- Keeps dirt out of a module's optical port in stock and transport; pulled out by hand and reused.
- Datum: x from the nose face inward, y and z from the port's axis.
- Port: guides 8.7 × 5.1 from x 4.6 inward, with a key slot 3.1 wide and 0.75 deep in the lower side.
- The polished fibre face at x 9.7–10.1 must not be touched. Two guide pins, 0.7 diameter at y ±2.3, stand out of it to x 7.6.
- Nose opening: 8 high; the housing's face around it can serve as a stop.
- Handle rails on both sides leave |y| 7.15 free in front of the nose.
- Dry indoor storage. One per module, 50,000 a year.

Moulded EPDM rubber holds by its own squeeze, so the plug needs no catch. The stem is 8.9 × 5.65 mm, slightly larger than the 8.7 × 5.1 mm port, and grips between the guides. About 0.5 mm of the key slot stays open below it, so the seal is not complete.

It ends at x 9.0, short of the fibre face. A hollow 7 mm deep, with walls of about 1 mm, clears both pins and makes the stem yield more easily.

In front, an 8.4 mm high neck meets the housing above and below the 8 mm opening, which sets the depth. The cap, 14.1 × 9.4 mm, just passes between the handle's rails.

For pulling there is a flat web, 2.2 mm thick, with a 5.8 mm high rim at its end, so fingertips hook behind it. The tool parts through the axis, and one slide forms the hollow.

The model, in CadQuery:

```python
"""Dust plug."""

import cadquery as cq

PLAY = 0.1
DRAFT = 1
PORT_W = 8.7
PORT_H = 5.1
PLUG_TIP, PLUG_RIM, PLUG_W, PLUG_H, PLUG_WEB, PLUG_R = -13.2, 1.7, 10.2, 5.8, 2.2, 1.4
CAP_X, CAP_END, CAP_W, CAP_H, NECK_W, NECK_H = -3.3, -1.2, 14.1, 9.4, 12.5, 8.4
STEM_L, STEM_W, STEM_H, STEM_WALL, STEM_BORE = 9, PORT_W + 0.2, PORT_H + 0.55, 1, 7  # squeezed between the guides


def rounded(w, h):
    return cq.Sketch().rect(w, h).vertices().fillet(0.5)


rim_x = PLUG_TIP + PLUG_RIM
grip = (
    cq.Workplane("XZ")
    .polyline([
        (PLUG_TIP, -PLUG_H / 2), (rim_x, -PLUG_H / 2), (rim_x, -PLUG_WEB / 2), (CAP_END, -PLUG_WEB / 2),
        (CAP_END, PLUG_WEB / 2), (rim_x, PLUG_WEB / 2), (rim_x, PLUG_H / 2), (PLUG_TIP, PLUG_H / 2),
    ])
    .close()
    .extrude(PLUG_W / 2, both=True)
    .edges("|Y")
    .filter(lambda e: abs(e.Center().x - rim_x) < PLAY and abs(e.Center().z) < PLUG_WEB)
    .fillet(PLUG_R)
)
cap = cq.Workplane(origin=(CAP_X, 0, 0)).box(CAP_END - CAP_X, CAP_W, CAP_H, centered=(False, True, True))
plug = (
    grip.union(cap)
    .edges()
    .filter(lambda e: e.Center().x < CAP_X - PLAY and abs(e.Center().y) > 1 or e.Center().x < PLUG_TIP + PLAY
            or abs(e.Center().y) > CAP_W / 2 - PLAY or abs(e.Center().z) > CAP_H / 2 - PLAY)
    .fillet(0.25)
)

neck = cq.Workplane("YZ", origin=(CAP_END, 0, 0)).placeSketch(rounded(NECK_W, NECK_H)).extrude(-CAP_END)
stem = (
    cq.Workplane("YZ")
    .placeSketch(rounded(STEM_W, STEM_H))
    .extrude(STEM_L)
    .faces(">X")
    .edges()
    .chamfer(0.3)
)
bore = (  # clears the guide pins
    cq.Workplane("YZ", origin=(STEM_L, 0, 0))
    .placeSketch(rounded(STEM_W - 2 * STEM_WALL, STEM_H - 2 * STEM_WALL))
    .extrude(-STEM_BORE, taper=DRAFT)
)

result = plug.union(neck).union(stem).cut(bore)
```
